- Protects one edge of a lift-out floor panel and hides its steel.
- Datum: the grid line between two panels, and the underside of the panel's steel rim.
- The rim is 2 mm thick and its edge stands 1.475 mm from the grid line. A 1.5 mm covering lies on it, starting 5.275 mm from the line.
- The next panel has the same edge, mirrored about the line. Four edges meet at square corners, 599.75 mm apart outside.
- A beam lies 0.2 mm below the rim. This part must not carry the panel.
- The panel is lowered straight down, up to 0.8 mm out of place, and must find its way in past its neighbours.
- Castors roll across; static must drain to the steel.
- 400,000 a year.

An angle suits this edge: one leg lies on the steel beside the covering, the other hangs over the cut edge. Conductive PVC drains static and extrudes in one constant section, then needs only two mitre cuts.

The upper leg reaches 5 mm in from the outer face and is 1.5 mm thick, flush with the covering, so castors meet no step. Gaps of 0.15 mm to the covering and the steel edge take conductive glue, as a plain one would insulate the trim from the steel.

The skirt is 1.2 mm thick at the top of the steel and tapers to 0.4 mm at its tip. That 0.8 mm of taper, the neighbour's 0.3 mm top chamfer and the 0.25 mm gap between panels take up 1.35 mm of misplacement, against 0.8 mm expected.

The tip ends 0.3 mm above the rim's underside, 0.5 mm above the beam, so the steel takes the load.

The part in CadQuery (millimetres):

```python
"""Edge trim. Y = 0 is its outer face, 0.125 mm in from the grid line; Z = 0 is the underside of the steel rim."""

import cadquery as cq

GRID = 600
PANEL = GRID - 0.25  # mates with the next panel on the standard 600 mm access floor grid
COVER_T = 1.5
TRIM_W, TRIM_CHAMFER = 5, 0.3
TRIM_T, TRIM_TIP = 1.2, 0.4  # its skirt tapers, and leads the panel in between its neighbours
TRIM_CLEAR = 0.3  # the skirt ends above the flange's underside and carries no load
TOP_T = 0.8
PAN_T = 1.2
RIM_T = PAN_T + TOP_T
TRIM_TOP = RIM_T + COVER_T
TRIM_SECTION = [(TRIM_T - TRIM_TIP, TRIM_CLEAR), (TRIM_T, TRIM_CLEAR), (TRIM_T, RIM_T), (TRIM_W, RIM_T), (TRIM_W, TRIM_TOP),
                (TRIM_CHAMFER, TRIM_TOP), (0, TRIM_TOP - TRIM_CHAMFER), (0, RIM_T)]

# plan view, mitred at 45 degrees at both ends
mitre = (
    cq.Workplane("XY")
    .polyline([(-PANEL / 2, 0), (PANEL / 2, 0), (PANEL / 2 - TRIM_W, TRIM_W), (-PANEL / 2 + TRIM_W, TRIM_W)])
    .close()
    .extrude(TRIM_TOP)
)

trim = (
    cq.Workplane("YZ")
    .polyline(TRIM_SECTION)
    .close()
    .extrude(PANEL / 2, both=True)
    .intersect(mitre)
)

result = trim
```
